This is the rear wall of a rainproof steel box for electrical equipment, 7 kg complete, used outdoors. Measure from the ground under the middle of the wall's outer face. Two upright end plates stand with their inner faces 132.5 mm to each side. Each has a top flange whose upper face is at 387 mm and which reaches in to 118 mm from the middle; the wall must join both plates and both flanges. A floor pan's upstand lies against its inner face, up to a height of 21 mm. A fuse bracket lands there too, at 194 to 306 mm height and 90 to 108 mm each side. The removable cover rests at 388.5 mm and is held by two vertical M5 screws, 113 mm each side and 10 mm forward. We need 2,000 a year.

The wall has to meet plates on three sides and give the cover something to screw into. I cut it from 1.5 mm DC01 by laser and bend it, since every joint is then a flat lap for spot welding.

Side flanges 18 mm deep lie inside the end plates. At the top a 22 mm ledge turns forward and rests on the ends' flanges, overlapping each by 13 mm. The side flanges stop at 384 mm, clear of the ledge's bend.

An M5 thread cut in 1.5 mm sheet would have less than two turns, so the ledge has 6.4 mm holes for clinch nuts. Their 8.7 mm bodies end 0.65 mm short of the ends' flanges, so the ledge still sits flat. The floor upstand and the bracket weld to the plain panel. Powder coat follows welding.

CAD program (CadQuery, mm):

```python
"""Back. The origin is on the ground, 54 mm forward of the middle of the wall's outer face; +Y points to the rear."""

import cadquery as cq

T, BEND_R = 1.5, 1.5
CORNER = T + BEND_R
WIDTH, DEPTH, HEIGHT = 268, 108, 388.5
SIDE = WIDTH / 2
BACK = DEPTH / 2
INNER = SIDE - T
FLOOR = 3  # the floor stands clear of the ground to drain
LAP, RELIEF = 18, 1.5  # spot-welded flanges
LEDGE = 22
PANEL = INNER - CORNER - RELIEF
SEAM = 0.3
SCREW_X = (-113, 113)
SCREW_Y = 44
CLINCH = {4: (5.4, 7.9), 5: (6.4, 8.7)}  # shank and body of the clinch nuts

BACK_LAP_TOP = HEIGHT - CORNER - RELIEF


def block(width, depth, height, y, z):
    """Box centred on x, rising from y and z."""
    return cq.Workplane("XY", origin=(0, y, z)).box(width, depth, height, centered=(True, False, False))


# back wall with its side flanges
flanged = (
    block(2 * INNER, LAP, BACK_LAP_TOP - FLOOR, BACK - LAP, FLOOR)
    .edges("|Z and >Y")
    .fillet(CORNER)
    .cut(
        block(2 * (INNER - T), LAP - T, BACK_LAP_TOP - FLOOR, BACK - LAP, FLOOR)
        .edges("|Z and >Y")
        .fillet(BEND_R)
    )
)

# back wall with its top ledge
ledged = (
    block(2 * PANEL, LEDGE, HEIGHT - FLOOR, BACK - LEDGE, FLOOR)
    .edges("|X and >Y and >Z")
    .fillet(CORNER)
    .cut(
        block(2 * PANEL, LEDGE - T, HEIGHT - FLOOR - T, BACK - LEDGE, FLOOR)
        .edges("|X and >Y and >Z")
        .fillet(BEND_R)
    )
)

# the ledge laps the ends' top flanges
lap = block(2 * (SIDE - CORNER), LEDGE - CORNER - SEAM, T, BACK - LEDGE, HEIGHT - T)

back = (
    flanged.union(ledged)
    .union(lap)
    .copyWorkplane(cq.Workplane("XY", origin=(0, 0, HEIGHT)))
    .pushPoints([(x, SCREW_Y) for x in SCREW_X])
    .hole(CLINCH[5][0], T)
)

result = back
```
